- One arm of a transplanter's rear axle: joins the centre gear case to a wheel's final drive, carries the frame and encloses the drive shaft.
- Datum: the shaft axis and the centre case's joint face.
- Both neighbours have 116 mm round flanges with four M10 threads on a 66 mm square and two 14 mm ring dowels on one diagonal, low on the right and high on the left as one looks outboard. The final drive's face is 374 mm outboard.
- A frame rail's flat underside lies 86 mm above the axis, centred 120 mm outboard. Two M10 screws come down through it, 40 mm fore and aft, and project 15 mm.
- Inside, a 48 mm clutch turns from 4 to 72 mm outboard, then a 25 mm shaft. Oil runs through.
- Wheel load: 6 kN upward in a jolt, 520 mm outboard and 90 mm behind the axis.
- Mud and water outside.
- 200 a year, the same piece for both sides.

The case is a beam, an oil pipe and a frame foot in one. Ductile iron, sand cast round a core, gives all three, and it bends before it breaks.

Bending peaks just outboard of the rail pad: 6 kN × 387 mm = 2.3 kN m. The tube there is about 67 mm outside and 53 mm inside, with a section modulus near 18,000 mm³, giving 128 MPa plus 15 MPa of shear. The core tapers from 54 to 52 mm and leaves nearly 3 mm round the clutch.

The mould parts through the axis and the pad, so flanges and pad draw both ways. Flanges finish about 14 mm thick. The pad is 22 to 26 mm wide and 108 mm long, with M10 holes 26 mm deep, well past the screws' 15 mm.

Both flange faces and the pad are machined from at least 2.5 mm of stock. The flanges' backs are otherwise left raw and slope 1° with the draft, on which a 16 mm screw head would bear on one edge and gape 0.3 mm at the other. So each of the eight flange holes has a back spot-face, 18 mm across, that leaves 13.5 mm of flange. The matching bolt and dowel patterns let one casting serve both sides.

The model, in build123d:

```python
"""Rear axle case."""

import math
from build123d import *

LEAD_IN = 0.5
STOCK = 2.5  # machining allowance of the castings
DRAFT = 2
CLEAR = {3: 3.4, 4: 4.5, 5: 5.5, 6: 6.6, 8: 9, 10: 11, 12: 13.5, 16: 17.5}  # ISO 273
RING_DOWELS = {6: (10, 8), 8: (12, 10), 10: (14, 12)}  # by screw: diameter, length
RAIL = (40, 60, 5)  # box section: width, height, wall
RAIL_Y = 200
RAIL_Z = 656
RAIL_LOW = RAIL_Z - RAIL[1] / 2
AXLE_Z = 540
KINGPIN_Y = 500
CASE_FACE = 80  # flange faces of the centre case, each side of the machine's middle
FLANGE_D = 116
FLANGE_BOLTS = [(x, y) for x in (-33, 33) for y in (-33, 33)]
SPOT_FACE = (18, 13.5)  # behind each flange hole, square to the screw: diameter, flange left
PAD_BOLTS = 40
SIDES = (1, -1)
CUT = Mode.SUBTRACT
CENTRE = [(0, 0)]
ALONG_X = Plane.YZ  # spots are (y, z)
ALONG_Y = Plane.ZX  # spots are (z, x)


def both(spots):
    """The spots and their mirror images across X."""
    return [*spots, *((p[0], -p[1], *p[2:]) for p in reversed(spots) if p[1])]


def outline(points, r=0):
    with BuildSketch() as sketch:
        area = sum(a[0] * b[1] - a[1] * b[0] for a, b in zip(points, [*points[1:], points[0]]))
        Polygon(*(points if area > 0 else points[::-1]), align=None)
        if r:
            fillet(sketch.vertices(), r)
    return sketch.sketch


def oblong(x0, x1, y0, y1, r=0):
    return outline([(x0, y0), (x1, y0), (x1, y1), (x0, y1)], r)


def prism(sketches, z0, z1, plane=Plane.XY, mode=Mode.ADD):
    faces = [plane.offset(z0) * face for sketch in (sketches if isinstance(sketches, list) else [sketches]) for face in sketch.faces()]
    return extrude(faces, z1 - z0, dir=plane.z_dir, mode=mode)


def drafted(sketch, z0, z1, draft=DRAFT, r=0, plane=Plane.XY, mode=Mode.ADD):
    """An extrusion that narrows from z0 to z1, where its edge is rounded."""
    face = Plane.XY.offset(z0) * sketch.face()
    with BuildPart() as lump:
        extrude(face if face.normal_at().Z * (z1 - z0) > 0 else -face, abs(z1 - z0) + 1, taper=draft)
        split(bisect_by=Plane.XY.offset(z1), keep=Keep.BOTTOM if z1 > z0 else Keep.TOP)
        if r:
            fillet(lump.edges().group_by(Axis.Z)[-1 if z1 > z0 else 0], r)
    add(plane * lump.part, mode=mode)


def turned(profile, spots=CENTRE, plane=Plane.XY, mode=Mode.ADD):
    """A profile of (radius, height) revolved at each spot."""
    solid = Solid.revolve(Plane.XZ * outline(profile).face(), 360, Axis.Z)
    add([plane.location * Pos(spot) * solid for spot in spots], mode=mode)


def rod(d, z0, z1, spots=CENTRE, plane=Plane.XY, mode=Mode.ADD):
    add([plane.location * Pos(*spot, min(z0, z1)) * Solid.make_cylinder(d / 2, abs(z1 - z0)) for spot in spots], mode=mode)


def bore(d, z0, z1, spots=CENTRE, plane=Plane.XY):
    rod(d, z0, z1, spots, plane, CUT)


def seat(d, mouth, floor, spots=CENTRE, plane=Plane.XY):
    """A bore with a lead-in at its mouth."""
    lead = math.copysign(LEAD_IN, floor - mouth)
    turned([(0, mouth), (d / 2 + LEAD_IN, mouth), (d / 2, mouth + lead), (d / 2, floor), (0, floor)], spots, plane, CUT)


def dowel_seats(d, spots, face=0, way=1, plane=Plane.XY):
    size, length = RING_DOWELS[d]
    seat(size, face, face + way * (length / 2 + 0.2), spots, plane)


def face_off(z, plane=Plane.XY, keep=Keep.TOP):
    split(bisect_by=plane.offset(z), keep=keep)


FINAL_FACE = KINGPIN_Y - 46
FLANGE_DOWELS = FLANGE_BOLTS[::3]


def turned_over(spots):
    return [(p[0], -p[1], *p[2:]) for p in spots]


def axle_flange(x, way):
    """Drafted both ways from the parting line."""
    with BuildPart() as flange:
        rod(FLANGE_D, x - way * 6, x + way * 16, plane=ALONG_X)
        prism(outline(both([(x + way * u, z) for u, z in ((-STOCK - 2, 0), (-STOCK, 60), (13.75, 60), (14.85, 0))])), -60, 60, Plane.XZ, Mode.INTERSECT)
    add(flange.part)


def axle_body(length, far_end):
    """An axle case along X from its flange, with a pad up Y under the frame rail."""
    x = RAIL_Y - CASE_FACE
    axle_flange(0, 1)
    turned([(0, 13), (37.5, 13), (34, 20), (33, length - 85), *far_end], plane=ALONG_X)
    for z in (-54, 54):
        drafted(oblong(x - 13, x + 13, 0, RAIL_LOW - AXLE_Z + STOCK + 2, 3), 0, z)


def axle_faces():
    pad = RAIL_LOW - AXLE_Z
    face_off(0, ALONG_X)
    face_off(pad, ALONG_Y, Keep.BOTTOM)
    bore(CLEAR[10], 0, 16, FLANGE_BOLTS, ALONG_X)
    bore(SPOT_FACE[0], SPOT_FACE[1], 16, FLANGE_BOLTS, ALONG_X)
    dowel_seats(10, turned_over(FLANGE_DOWELS), plane=ALONG_X)
    bore(10, pad - 26, pad, [(s * PAD_BOLTS, RAIL_Y - CASE_FACE) for s in SIDES], ALONG_Y)


REAR_REACH = FINAL_FACE - CASE_FACE


def rear_axle_pattern():
    with BuildPart() as p:
        axle_body(REAR_REACH, [(34, REAR_REACH - 20), (37.5, REAR_REACH - 13), (0, REAR_REACH - 13)])
        axle_flange(REAR_REACH, -1)
    return p.part


def rear_axle_core():
    with BuildPart() as p:
        turned([(0, -47), (27, -45), (26, REAR_REACH + 45), (0, REAR_REACH + 47)], plane=ALONG_X)
    return p.part


with BuildPart() as p:
    add(rear_axle_pattern())
    add(rear_axle_core(), mode=CUT)
    axle_faces()
    face_off(REAR_REACH, ALONG_X, Keep.BOTTOM)
    bore(CLEAR[10], REAR_REACH - 16, REAR_REACH, FLANGE_BOLTS, ALONG_X)
    bore(SPOT_FACE[0], REAR_REACH - 16, REAR_REACH - SPOT_FACE[1], FLANGE_BOLTS, ALONG_X)
    dowel_seats(10, turned_over(FLANGE_DOWELS), REAR_REACH, -1, ALONG_X)

result = p.part
```
